The tail of a robotic mower needs a band that closes the gap between its hood and the lawn and survives kicks and kerbs. Datum: the ground under the drive axle; x sideways, y rearward, z up, in millimetres.

- Hood's edge in plan: through (0, 286), (±68, 279), (±131, 259), (±170, 229), (±203, 194), then forward toward (±285, 60).
- Height of that edge: 121 at y 135, rising to 124 at y 225, then stepping down to 104 from y 237 on.
- Four hood bosses for 3.9 screws from below: (±209, 150) and (±177, 187), ending at z 176.
- Tyres reach back to y 120; the hood and this part move 7 in any level direction.
- Clear ground that rises by 14° from the wheels' contact, yet hang as low as 65 beside the wheels, to keep feet out.
- Sun, rain, wet grass. 15,000 a year.

A part that gets kicked should give and spring back, so I choose PP, injection-moulded with 3.5 mm walls. It must be a UV-stabilised grade, since plain PP turns brittle in the sun.

The band follows the hood's edge and stands 2.5 mm proud of it, so it meets a kerb before the hood does. Its top follows the hood's step at the tail. Toward the wheels it ends at y 135, which leaves 15 mm to the tyres and 8 mm when the hood is pushed fully forward.

The lower edge can't be level. At 60 mm all the way, the tail at y 289 would clear only atan(60 / 289) = 11.7°. So the edge rises from 61 mm beside the wheels to 79 mm at the tail, which clears 15°.

The hood's bosses end about 54 mm above the joint. Four hollow towers reach up to them from a ledge that reaches 35 mm inside the hood's edge. It runs round inside the top and also stiffens the band. The screws go up inside the towers, out of sight, and seat on 3.5 mm of material.

The model, in CadQuery:

```python
"""Rear skirt."""

import math
import cadquery as cq

DRAFT = 0.7
WALL = 3.5
CLEAR = 4.4
RIM_Z, RIM_RISE = 117, 0.03  # the hood's lower edge, over the axle
TAIL_STEP, TAIL_RIM_Z = (225, 237), 104
TAIL_RIM = [(0, 286), (68, 279), (131, 259), (170, 229), (203, 194)]
TAIL_FLANK = (285, 60)  # where the rear corner points to, at the rim
ARCH_R = 134
SKIRT_Z, SKIRT_TAIL_Z, SKIRT_PROUD, SKIRT_LEDGE = 60, 80, 2.5, 35
REAR_SKIRT_SCREWS, REAR_SKIRT_BOSS_Z = [(209, 150), (177, 187)], 176


def left_right(points):
    """Each place and its mirror image."""
    return [(side * x, y) for x, y in points for side in (1, -1)]


def slope(angle):
    return math.tan(math.radians(angle))


def peg(at, d, z0, z1):
    """A round boss or core pin, d across at z0 and widening down to z1."""
    length = z0 - z1
    return cq.Solid.makeCone(d / 2, d / 2 + length * slope(DRAFT), length, cq.Vector(*at, z0), cq.Vector(0, 0, -1))


def across(profile, reach=400):
    """A side profile (y, z), drawn through the whole width."""
    return cq.Workplane("YZ").polyline(profile).close().extrude(reach, both=True)


def rim_height(y):
    return RIM_Z + RIM_RISE * y if y < TAIL_STEP[1] else TAIL_RIM_Z


def under_rim(drop=0.0):
    """All that lies under the joint between hood and skirts."""
    line = [(-520, rim_height(-520)), *((y - drop * 0.6, rim_height(y)) for y in TAIL_STEP), (380, TAIL_RIM_Z)]
    return across([(-520, 0), *((y, z - drop) for y, z in line), (380, 0)])


def styling_line(points):
    """A spline from the middle plane round the tail, then the straight flank after the rear corner."""
    tail, flank = points[:-1], points[-2:]
    first = cq.Vector(tail[1].x, 0, 0)
    last = (tail[-1] - tail[-2]) * 2 - (tail[-1] - tail[-3]) * 0.5
    along = flank[1] - flank[0]
    return [
        cq.Edge.makeSpline(tail, tangents=[first, last], parameters=list(range(len(tail))), scale=False),
        cq.Edge.makeSpline(flank, tangents=[along, along], parameters=[0, 1], scale=False),
    ]


def skirt_outline(grow, z, past):
    """The hood's rim at the tail, grown outward and closed by a chord at the wheel arch."""
    rim = [cq.Vector(x, y, 0) for x, y in (*TAIL_RIM, TAIL_FLANK)]
    points = []
    for k, p in enumerate(rim):
        along = (rim[min(k + 1, len(rim) - 1)] - rim[k - 1]).normalized() if k else cq.Vector(1, 0, 0)
        points.append(p + cq.Vector(-along.y, along.x, 0) * grow + cq.Vector(0, 0, z))
    end = ARCH_R + 1 - past
    run = points[-1] - points[-2]
    points[-1] = points[-1] + run * ((end - points[-1].y) / run.y)
    half = styling_line(points)
    chord = cq.Edge.makeLine(points[-1], cq.Vector(-points[-1].x, end, z))
    return [*half, chord, *(e.mirror("YZ") for e in reversed(half))]


def outline_face(edges):
    return cq.Face.makeFromWires(cq.Wire.assembleEdges(edges))


def skirt_body(wall=0.0, past=0.0):
    lean = (126 - SKIRT_Z) * slope(DRAFT)
    low = skirt_outline(SKIRT_PROUD - wall + lean, SKIRT_Z - wall, past + lean)
    high = skirt_outline(SKIRT_PROUD - wall, 126, past)
    sides = [cq.Face.makeRuledSurface(a, b) for a, b in zip(low, high)]
    shell = cq.Shell.makeShell([outline_face(low), outline_face(high), *sides])
    return cq.Workplane(obj=cq.Solid.makeSolid(shell).fix())


def tail_ramp():
    return across([(ARCH_R - 10, 0), (ARCH_R - 10, SKIRT_Z), (300, SKIRT_TAIL_Z), (300, 0)])


towers = left_right(REAR_SKIRT_SCREWS)

band = skirt_body().intersect(under_rim())
for p in towers:
    band = band.union(cq.Workplane(obj=peg(p, 14, REAR_SKIRT_BOSS_Z, rim_height(p[1]) - 2)))

band = band.cut(skirt_body(WALL, 4).intersect(under_rim(WALL)))
ledge = cq.Solid.extrudeLinear(outline_face(skirt_outline(-SKIRT_LEDGE, 80, 6)), cq.Vector(0, 0, 55))
band = band.cut(cq.Workplane(obj=ledge))

for p in towers:
    band = band.cut(cq.Workplane(obj=peg(p, 9.4, REAR_SKIRT_BOSS_Z - WALL, 90)))
screw_holes = (
    cq.Workplane("XY", origin=(0, 0, REAR_SKIRT_BOSS_Z - 4))
    .pushPoints(towers)
    .circle(CLEAR / 2)
    .extrude(5)
)
band = band.cut(screw_holes).cut(tail_ramp())

result = band
```
